- The operator winds a machine slide with this wheel, one on each of two feed screws. It also carries the graduated dial.
- Datum: the shoulder on the screw's shaft, measured outward.
- Shaft: 17 mm in diameter, ending at 75 mm. A 5 x 5 x 20 mm key is centred at 46 mm. An M6 screw in the shaft's end, with a 28 mm washer 3 mm thick, holds the wheel on.
- Dial: bore 40 mm, seated from 1 to 21 mm and locked by a radial set screw. It must sit true and be adjustable by turning.
- Crank handle: M8 stud 14 mm long, shoulder 16 mm in diameter, on a 55 mm radius.
- Castings pass close to one of the wheels: keep within a 75 mm radius.
- Hand force up to 50 N, so 50 x 0.055 = 2.75 N m.
- Oily hands, workshop air. 240 a year.

At 240 a year, a sand casting in A356 gives the dished shape without cutting it from solid. The hub, the rim's outside and the end faces are then turned, the bore reamed, the keyway broached and the handle's hole tapped. The wheel is powder coated, with the hub, the bore, the two clamped faces and the handle's hole masked: a coat about 0.08 mm thick would add 0.16 mm to the hub's diameter, and the dial would not go on.

- **Rim:** 140 mm in diameter, which leaves 5 mm inside the permitted radius. Its front ring is 26 mm wide, enough for the handle's 16 mm shoulder and an 18 mm deep M8 hole.
- **Dish and hollow:** one in front and one behind, they leave a 14 mm web and save metal. The dish also sinks the end screw's head 11 mm below the face, away from the hand.
- **Hub:** 39.95 mm in diameter, so the dial turns on it with 0.05 mm of play.
- **Bore:** 76 mm long on a 75 mm shaft, so the washer clamps the wheel against the shoulder.
- **Key:** 2.75 / 0.0085 = 324 N on about 15 x 2 mm is 11 N/mm², low for cast aluminium.

CAD program (build123d, mm):

```python
"""Handwheel. The shoulder on the screw's shaft lies at z = 74, and z runs outward."""

import math
from build123d import *

ADD, CUT = Mode.ADD, Mode.SUBTRACT
TURNS = {"+Z": (0, 0, 0), "-Z": (180, 0, 0), "+X": (0, 90, 0), "-X": (0, -90, 0), "+Y": (-90, 0, 0), "-Y": (90, 0, 0)}


def at(x=0, y=0, z=0, way="+Z", spin=0):
    """A place whose own z axis points the given way."""
    return Location((x, y, z), TURNS[way]) * Rot(0, 0, spin)


def within(frames, places):
    return [frame * place for frame in frames for place in places]


def both(half, middle=0):
    return middle - half, middle + half


DRIVE_D = 17
JOURNAL_END = 74
WHEEL_END = 150
HUB_D = 40
HUB_PLAY = 0.025
WHEEL_D = 140
WHEEL_BACK = 96
WHEEL_DISH = 130
WHEEL_FACE = 170
HANDLE_R = 55
KEY_W = 5
KEY_RISE = 2.3


def block(x0, x1, y0, y1, z0, z1, mode=ADD):
    with Locations(((x0 + x1) / 2, (y0 + y1) / 2, (z0 + z1) / 2)):
        Box(abs(x1 - x0), abs(y1 - y0), abs(z1 - z0), mode=mode)


def outline(points):
    """A face through corners (u, v) or (u, v, radius)."""
    if sum(a[0] * b[1] - b[0] * a[1] for a, b in zip(points, [*points[1:], points[0]])) < 0:
        points = points[::-1]
    with BuildSketch(mode=Mode.PRIVATE) as sketch:
        Polygon(*[p[:2] for p in points], align=None)
        for radius in sorted({p[2] for p in points if len(p) > 2 and p[2]}):
            corners = [p[:2] for p in points if p[2:] == (radius,)]
            fillet([v for v in sketch.vertices() if any(math.dist((v.X, v.Y), c) < 1e-4 for c in corners)], radius)
    return sketch.sketch


def turned(points, mode=ADD):
    """An outline (radius, z) revolved about z."""
    revolve(Plane.XZ * outline(points), Axis.Z, mode=mode)


def rounds(places, d, z0, z1, mode=ADD):
    """A cylinder along the z axis of each place."""
    with Locations(*within(places, [at(z=(z0 + z1) / 2)])):
        Cylinder(d / 2, abs(z1 - z0), mode=mode)


def disc(d, z0, z1, mode=ADD):
    rounds([at()], d, z0, z1, mode)


def keyed_bore(d, z0, z1):
    disc(d, z0, z1, CUT)
    block(0, d / 2 + KEY_RISE, *both(KEY_W / 2), z0, z1, CUT)


def wheel_dish(stock=0):
    """The dish round the boss, which stays as cast; from the rim inward."""
    return [(44 + 0.15 * stock, WHEEL_FACE + stock), (38, WHEEL_DISH, 5), (22, WHEEL_DISH, 5), (19 - 0.15 * stock, WHEEL_END + stock), (0, WHEEL_END + stock)]


def wheel_hollow(stock=0):
    """The hollow in its back, from the hub outward"""
    return [(24 - 0.1 * stock, WHEEL_BACK - stock), (26, WHEEL_DISH - 14, 5), (46, WHEEL_DISH - 14, 5), (48 + 0.1 * stock, WHEEL_BACK - stock)]


hub, rim = HUB_D / 2 - HUB_PLAY, WHEEL_D / 2
with BuildPart() as wheel:
    turned([(0, JOURNAL_END), (hub, JOURNAL_END, 1), (hub, WHEEL_BACK), *wheel_hollow(), (rim - 2, WHEEL_BACK, 3), (rim - 2, WHEEL_DISH + 4), (rim, WHEEL_DISH + 8), (rim, WHEEL_FACE, 6), *wheel_dish()])
    keyed_bore(DRIVE_D, JOURNAL_END, WHEEL_END)
    rounds([at(HANDLE_R)], 8, WHEEL_FACE - 18, WHEEL_FACE, CUT)

result = wheel.part
```
